An optical transceiver's body, 200,000 a year, fills a cage section 18.35 mm wide up to z 9.9 under a heat sink; x runs rearward from a plane 67.8 before the cage's stop tab, y from the middle. The tab needs a recess 10.6 wide and 1.2 deep, flaps pull with 125 N at x 38.2, and a cover meets the body at z 4.3, with M1.6 screws at (13.3, ±6.8), a conductive 0.7 bead on each side, and rear toes sloping from x 61.15, z 2.07 to x 62.55, z 2.77. It locates a 1.0 board on z 3.65 by notches at (28, ±5.6) against 60 N, holds a port flange 12.4 x 8.9 at x 10.5, cools a 1.3 W chip topping out at z 5.55, x 55.3, and guides sprung latch arms, 0.5 x 5.7 at y ±8.9, z 5.55, which step in to y ±8.2 from x 34 to 38.4 and whose teeth there, at x 35 to 37, slide 2.3 forward.

The body needs walls near 0.6 mm between latch, bead and board, and many small features at high volume. Hot-chamber zinc casting gives both, and nickel over copper protects it. A slide on each side forms the hooks; the screw holes are drilled 1.25 and tapped.

The roof is 1.2 thick. A pedestal comes down to z 6.3, which leaves 0.75 over the chip for a thermal pad. Two pegs of 0.75 radius enter the board's notches and join the wall, so the 60 N runs straight into the casting.

At the rear, two hooks reach under the cover's toes, so only the front needs screws. The bead's groove is 0.55 deep and squeezes it by 0.15.

The shoulders for the flaps are square up to y 8.9 and then bevelled, so that a lifted flap rides off. A slot from x 32.7 to 37 stops a tooth on each arm both ways.

The model, in CadQuery:

```python
"""Upper shell."""

from math import radians, tan

import cadquery as cq

HALF, BOTTOM, TOP = 18.35 / 2, 1.4, 9.9
FRONT, COLLAR, CHIN, NECK, REAR, TIP = 0.4, 4, 15.6, 17.1, 64.1, 72  # along x
NOSE_TOP, SNOUT_HALF, SNOUT_TOP = 12.8, 7.15, 10.7  # the snout is the narrow front of the nose, inside the collar of the latch's pull tab
SEAM, ROOF, EDGE_R = 4.3, 7.3, 0.3  # the roof overhangs the card
STOP = TIP - 4.2  # meets the cage's stop tab
SHOULDER = STOP - 29.6  # where the cage's latch flaps catch, to SFF-8661
SHOULDER_Y, SHOULDER_LEAD = 8.9, 0.7  # the shoulder's edge is bevelled, so that a flap lifted by the cam rides off it
EAR, STOP_FLOOR = 0.65, 8.4  # the ears are as thick as zinc needs to fill
KEY_X, KEY_Y, KEY_DEPTH = 51.5, -6.7, 0.6
NOTCH_X, NOTCH_Z = (67.5, 69), 8.8
HOOK_Y = 8.25
HOOK_TIP = (61.3, 2.1)
TOE_TIP = (62.7, 2.8)
SCREWS = [(13.3, -6.8), (13.3, 6.8)]
SCREW_D = 1.6
TAP_DRILL, DRILL_DEPTH, TAP_DEPTH = 1.25, 5, 4.45
FLOOR, CEILING, BAY_HALF, PORT_HALF, WALL = 2.2, 8.7, 7.05, 5.2, 1.2
BULKHEAD, TUNNEL_HALF = (22.5, 25), 1.9  # the ribbon's tunnel passes no wave under 39 GHz
NARROW_HALF, BAY_X = 5.75, 43.3  # the bay is narrow beside the latch, and wide from here on
GASKET_GROOVE = (0.85, 0.55)
GASKET_OFF = 1.05
GASKET_R = 1
GASKET_PATH = [(sum(BULKHEAD) / 2, 3), (sum(BULKHEAD) / 2, NARROW_HALF + GASKET_OFF), (BAY_X - 2, NARROW_HALF + GASKET_OFF),
               (BAY_X - 0.7, BAY_HALF + GASKET_OFF), (HOOK_TIP[0] - 0.3, BAY_HALF + GASKET_OFF)]
DRAFT, CORE_DRAFT, PLAY = 0.6, 2, 0.08  # PLAY is a side's
AXIS = 5.55  # height of the arms' middle and of the optical port
STRIP = 0.5
STROKE = 2.3  # draws the cams under the cage's flaps
ARM_Y = 8.9
ARM_H = 5.7
SUNK = 0.7
ARM_PLAY = 0.1
GROOVE_Y, POCKET_Y, RAMP_X, CAM_END = ARM_Y - STRIP / 2 - 0.15, ARM_Y - SUNK - STRIP / 2 - ARM_PLAY, 32.4, 40.7
TOOTH_X, TOOTH_H = (35, 37), 0.75  # a tooth on each arm's upper edge stops the slider both ways
LUG_X = 21.5
LUG_Z = 5.2
SPRING_Y = 6.95
SPRING_D = 1.6
SPRING_L = 6.6
MATE, SETTING = 10.3, 0.25  # the ferrule's face; the port has this room each way for the jumper's length, and is bedded in epoxy
MOUTH_W = 12.7
MOUTH_H = 7.9
FLANGE_X = (0.2, 1.4)
FLANGE_W = 12.4
FLANGE_H = 8.9
SLEEVE_H = 4.9
FLANGE_CUT = 1.4  # the upper corners are cut off, so that the port seats only with its keyway up
SLOT_X, SLOT_HALF = (MATE + FLANGE_X[0] - SETTING, MATE + FLANGE_X[1] + SETTING), FLANGE_W / 2 + 0.2  # for the flange, in both shells
BOARD_Z = BOTTOM + 2.25
BOARD_T = 1
BOARD_TOP = BOARD_Z + BOARD_T
BOARD_GAP = 0.15
POST_PLAY, LIP_GAP = 0.1, 0.25  # over the board; the rear walls stand back from the posts' faces, clear of the tracks
POSTS = [(28, NARROW_HALF), (57.5, BAY_HALF)]
PEG_R = 0.75
PEGS = [(POSTS[0][0], side * (NARROW_HALF - BOARD_GAP)) for side in (-1, 1)]  # near the port, so that heat changes the ribbon's span little
RETIMER, RETIMER_X = (3.5, 8.5, 0.9), 55.3
PAD = (4.5, 8.5, 1)
PAD_SQUEEZED = 0.75


def block(x0, x1, y0, y1, z0, z1):
    return cq.Workplane().box(x1 - x0, y1 - y0, z1 - z0, centered=False).translate((x0, y0, z0))


def both_sides(shape):
    return shape.mirror("XZ", union=True)


def drafted(x0, x1, half, z0, z1, r=0.4, y=0, angle=CORE_DRAFT, end_r=0):
    """A block with round corners that narrows from z0 toward z1."""
    p = cq.Workplane().rect(x1 - x0, 2 * half).extrude(abs(z1 - z0), taper=angle).edges("not #Z").fillet(r)
    if end_r:
        p = p.faces(">Z").edges().fillet(end_r)
    if z1 < z0:
        p = p.rotate((0, 0, 0), (1, 0, 0), 180)
    return p.translate(((x0 + x1) / 2, y, z0))


def rounded(points):
    """A face through (x, y) or (x, y, corner radius)."""
    corners = [p[:2] for p in points]
    s = cq.Sketch().polygon(corners + corners[:1])
    for x, y, r in (p for p in points if len(p) == 3):
        s = s.reset().vertices(cq.selectors.NearestToPointSelector((x, y, 0))).fillet(r)
    return s.reset()


def housing():
    """The outside that both shells share, with the grooves for the slider's arms."""
    low, high = AXIS - ARM_H / 2 - ARM_PLAY, AXIS + ARM_H / 2 + ARM_PLAY
    outline = rounded([(COLLAR, 0), (CHIN, 0, 1), (NECK, BOTTOM, 1), (REAR, BOTTOM), (REAR, ROOF, 0.3), (TIP, ROOF, 0.6),
                       (TIP, TOP), (NECK, TOP), (COLLAR, NOSE_TOP)])
    p = cq.Workplane("XZ", origin=(0, HALF, 0)).placeSketch(outline).extrude(2 * HALF)
    p = p.edges().filter(lambda e: abs(e.Center().y) > HALF - 0.01 and COLLAR + 1 < e.Center().x
                         and not BOTTOM + 0.1 < e.Center().z < TOP - 0.1).fillet(EDGE_R)
    for z in (0, SNOUT_TOP):
        p = p.union(drafted(FRONT, COLLAR + 1, SNOUT_HALF, SEAM, z, EDGE_R, angle=DRAFT))
    for groove in (block(COLLAR, SHOULDER, GROOVE_Y, HALF, low, high),
                   block(RAMP_X - STROKE - 0.3, SHOULDER, POCKET_Y, HALF, low, high),
                   block(SHOULDER, CAM_END + 0.2, POCKET_Y, HALF, SEAM, 2 * AXIS - SEAM)):
        p = p.cut(both_sides(groove))
    bevel = (cq.Workplane(origin=(0, 0, low))
             .polyline([(SHOULDER, SHOULDER_Y), (SHOULDER + SHOULDER_LEAD, HALF), (SHOULDER, HALF)]).close()
             .extrude(high - low))
    return p.cut(both_sides(bevel))


def toe(play, coat=0):
    """The side outline of the lower shell. Plated, its toes bear on the hooks' slopes and have play only along them, so the screws lever the seam shut."""
    drop = play * (TOE_TIP[1] - HOOK_TIP[1]) / (TOE_TIP[0] - HOOK_TIP[0]) - coat
    heel, tip = HOOK_TIP[0] - play, TOE_TIP[0] - play
    return rounded([(0, -1), (heel, -1), (heel, HOOK_TIP[1] - drop, 0.4), (tip, TOE_TIP[1] - drop, 0.5), (tip, SEAM, 0.9), (0, SEAM)])


def rooms(way, z):
    """The rooms cored from the seam: port, flange slot, ferrule bay, and the board's bay out to z"""
    return (drafted(-1, MATE + 1, MOUTH_W / 2 + 0.1, SEAM, AXIS + way * MOUTH_H / 2, angle=1, end_r=0.3)
            .union(drafted(*SLOT_X, SLOT_HALF, SEAM, AXIS + way * (FLANGE_H / 2 + PLAY), 0.3, angle=DRAFT))
            .union(drafted(MATE, BULKHEAD[0], PORT_HALF, SEAM, AXIS + way * (SLEEVE_H / 2 + 0.15), 0.4, angle=1, end_r=0.3))
            .union(drafted(BULKHEAD[1], BAY_X + 2, NARROW_HALF, SEAM, z, 0.6, end_r=0.4))
            .union(drafted(BAY_X, REAR - WALL, BAY_HALF, SEAM, z, 0.6, end_r=0.4)))


def posts(z0, z1):
    """The four ribs on a shell's walls; the board lies between those of both shells"""
    return [drafted(x - 1.5, x + 1.5, 0.8, z0, z1, y=side * (half - 0.3)) for x, half in POSTS for side in (-1, 1)]


def pedestal(x, z0, z1):
    """The seat of a thermal pad"""
    return drafted(x - PAD[0] / 2 - 0.1, x + PAD[0] / 2 + 0.1, PAD[1] / 2 + 0.1, z0, z1, 0.8)


def gasket_groove():
    """A band along the gasket's path, with round bends and ends"""
    width, depth = GASKET_GROOVE
    half = width / 2
    miter = half * tan(radians(22.5))  # the path bends by 45 degrees where the bay widens
    wide, tight = GASKET_R + half, GASKET_R - half
    (x0, y0), (x1, y1), (x2, y2), (x3, y3), (x4, y4) = GASKET_PATH
    band = rounded([(x0 - half, y0), (x1 - half, y1 + half, wide), (x2 - miter, y2 + half, tight), (x3 - miter, y3 + half, wide),
                    (x4, y4 + half), (x4, y4 - half), (x3 + miter, y3 - half, tight), (x2 + miter, y2 - half, wide),
                    (x1 + half, y1 - half, tight), (x0 + half, y0)])
    return (cq.Workplane(origin=(0, 0, SEAM)).placeSketch(band).extrude(depth)
            .pushPoints([GASKET_PATH[0], GASKET_PATH[-1]]).circle(half).extrude(depth))


def tooth_slot():
    """The slot in the upper shell whose ends stop a tooth, and whose outer wall keeps the arm in"""
    return block(TOOTH_X[0] - STROKE, TOOTH_X[1], POCKET_Y, POCKET_Y + STRIP + 2 * ARM_PLAY, SEAM, AXIS + ARM_H / 2 + TOOTH_H + ARM_PLAY)


slot_front, slot_rear, slot_top = LUG_X - STROKE - 0.4, LUG_X + STRIP + 0.3, 2 * LUG_Z - SEAM

p = housing()
p = p.cut(cq.Workplane("XZ", origin=(0, HALF, 0)).placeSketch(toe(0)).extrude(2 * HALF))
p = p.cut(block(0, TIP, -HOOK_Y, HOOK_Y, 0, SEAM))

# Stop recess between two ears, key groove and notch
p = p.cut(block(STOP, TIP, EAR - HALF, HALF - EAR, STOP_FLOOR, TOP))
p = p.cut(block(KEY_X, STOP, EAR - HALF, KEY_Y, TOP - KEY_DEPTH, TOP))
notch = (cq.Workplane("XZ", origin=(sum(NOTCH_X) / 2, EAR - HALF, TOP))
         .rect(NOTCH_X[1] - NOTCH_X[0], 2 * (TOP - NOTCH_Z)).extrude(EAR)
         .edges("|Y").fillet(0.4))
p = p.cut(notch)

# Rooms, ways out for ribbon and card, roots of the hooks, keys for the port's flange
p = p.cut(rooms(1, CEILING))
p = p.cut(drafted(BULKHEAD[0] - 1, BULKHEAD[1] + 1, TUNNEL_HALF, SEAM, AXIS + 1.1))
p = p.cut(block(REAR - 2, REAR, -BAY_HALF, BAY_HALF, SEAM, BOARD_TOP + POST_PLAY + LIP_GAP))
p = p.union(both_sides(block(TOE_TIP[0], REAR, BAY_HALF, HOOK_Y, FLOOR + 0.35, SEAM)))
key = (cq.Workplane("YZ", origin=(SLOT_X[0], SLOT_HALF, AXIS + FLANGE_H / 2 + PLAY))
       .polyline([(-FLANGE_CUT, 0), (0, -FLANGE_CUT), (FLANGE_CUT, 0)]).close()
       .extrude(SLOT_X[1] - SLOT_X[0]))
p = p.union(both_sides(key))

# Posts, pointed pegs for the board's notches, pedestal over the retimer, grooves for the gaskets
for post in posts(CEILING, BOARD_TOP + POST_PLAY):
    p = p.union(post)
pegs = (cq.Workplane(origin=(0, 0, BOARD_Z + 0.1)).pushPoints(PEGS).circle(PEG_R).extrude(BOARD_T + 0.2)
        .faces("<Z").edges().chamfer(0.25)
        .cut(both_sides(block(0, TIP, PEGS[1][1], HALF, 0, SEAM))))  # they join the wall, and clear the lower shell's
p = p.union(pegs)
p = p.union(pedestal(RETIMER_X, CEILING, BOARD_TOP + RETIMER[2] + PAD_SQUEEZED))
p = p.edges(cq.selectors.BoxSelector((RETIMER_X - PAD[0] / 2 - 0.2, -PAD[1] / 2 - 0.2, CEILING - 0.01),
                                     (RETIMER_X + PAD[0] / 2 + 0.2, PAD[1] / 2 + 0.2, CEILING + 0.01))).fillet(0.4)
p = p.cut(both_sides(gasket_groove()))

# Slots for the teeth; spring pockets, in which the lugs run free
p = p.cut(both_sides(tooth_slot()))
inner, outer = SPRING_Y - SPRING_D / 2 - 0.1, SPRING_Y + SPRING_D / 2 + 0.1
pocket = rounded([(LUG_X - SPRING_L, inner), (slot_rear, inner), (slot_rear, HALF), (slot_front, HALF), (slot_front, outer, 0.2),
                  (LUG_X - SPRING_L, outer)])
p = p.cut(both_sides(cq.Workplane(origin=(0, 0, SEAM)).placeSketch(pocket).extrude(slot_top - SEAM)))

# M1.6
seam = cq.Workplane(cq.Plane((0, 0, SEAM), (1, 0, 0), (0, 0, -1)))
p = p.copyWorkplane(seam).pushPoints(SCREWS).cboreHole(TAP_DRILL, SCREW_D, TAP_DEPTH, DRILL_DEPTH)

result = p
```
